- Each back pad of a worn frame has a stiff plastic board that spreads a strut's pull. This part covers the board's rear and ties it to the pad.
- Board: 89 x 132 x 2 mm, corners of 13 mm radius. Datum: its middle.
- In front of the board lies the pad's cloth back panel, 114 x 150 mm, to which this part is sewn.
- Two webbing loops, 20 mm wide, are stitched through it and the board: 24 mm above the middle, from 2.5 to 44.5 mm inboard, and 49 mm below, from 4.5 to 34.5 mm inboard.
- A 38 mm strap, stitched through it and the board at the inboard edge, about 15 mm below the middle, takes the pull on to the other pad.
- Pull on a loop: up to 85 N outward, along the board's face.
- The board's straight edges must not cut or show.
- Rubbing, sweat, rain. 1,000 a year.

The board has to be held on all sides without a bulky bag. One piece of 1 mm nylon cloth lies on its rear and turns round all four edges onto its front, where the pad's panel covers the flaps.

The flaps lie 15 mm deep on the front, enough for a seam. Their ends are mitred, narrowing by 7.5 mm at each end, and they stop where the board's corners begin. So no two flaps overlap, and the corners don't bunch. At the edges the cloth bends at 1.5 mm radius round the 2 mm board and covers its cut edge; only the rounded corners stay open.

The 85 N pull runs in the plane of cloth and board, so the stitches work in shear and the cloth needs no reinforcement.

Flat, the piece is 128 x 171 mm: the board's size plus 19.7 mm on each side. It is laser-cut from the roll, which seals the edges, and then folded.

CAD program (FreeCAD, mm):

```python
"""Pad pocket. The origin is the middle of the board's front face, 1 mm before the board's middle; y points up, z to the rear."""

from math import cos, radians, sin

import FreeCAD as App
import Part
from FreeCAD import Vector

CLOTH = 1
PAD_W = 114
PAD_H = 150
PAD_R = 22
BOARD_T = 2
BOARD_INSET = 9
POCKET_WRAP = 15
BOARD_OUT = 3.5  # the board lies so far outboard, so that only soft edges meet when the pads come together
PAD_BOARD = PAD_W - 2 * (BOARD_INSET + BOARD_OUT), PAD_H - 2 * BOARD_INSET, PAD_R - BOARD_INSET, BOARD_T


def prism(corners):
    """Flat cloth, with its underside on the corners."""
    return Part.Face(Part.makePolygon(corners + corners[:1])).extrude(Vector(0, 0, CLOTH))


def wrap(edge, span, thick):
    """Turns a mitred flap right round the board's edge at x = edge. Gives the bend and the flap."""
    y, mitre = span / 2, POCKET_WRAP / 2
    section = Part.makePolygon([
        Vector(edge, -y, thick),
        Vector(edge, y, thick),
        Vector(edge, y, thick + CLOTH),
        Vector(edge, -y, thick + CLOTH),
        Vector(edge, -y, thick),
    ])
    centre = Vector(edge, 0, thick / 2)
    sections = [section.rotated(centre, Vector(0, 1, 0), 180 * n / 8) for n in range(9)]
    bend = Part.makeLoft(sections, True, False, False, 8)
    flap = prism([
        Vector(edge, -y, -CLOTH),
        Vector(edge, y, -CLOTH),
        Vector(edge - POCKET_WRAP, y - mitre, -CLOTH),
        Vector(edge - POCKET_WRAP, mitre - y, -CLOTH),
    ])
    return [bend, flap]


def polar(radius, angle):
    return Vector(radius * cos(radians(angle)), radius * sin(radians(angle)), 0)


def pad_pocket():
    """Lies on the board, and is wrapped round its four edges."""
    width, height, corner, thick = PAD_BOARD
    points = [Vector(x * (width / 2 - corner), y * (height / 2 - corner), thick) + polar(corner, 90 * k + angle)
              for k, (x, y) in enumerate(((1, 1), (-1, 1), (-1, -1), (1, -1)))
              for angle in range(0, 91, 15)]
    folded = []
    for k in range(4):
        across, along = (width, height) if k % 2 == 0 else (height, width)
        for solid in wrap(across / 2, along - 2 * corner, thick):
            folded.append(solid.rotated(Vector(0, 0, 0), Vector(0, 0, 1), 90 * k))
    return prism(points).multiFuse(folded, 0.001)


result = pad_pocket()
Part.show(result)
```
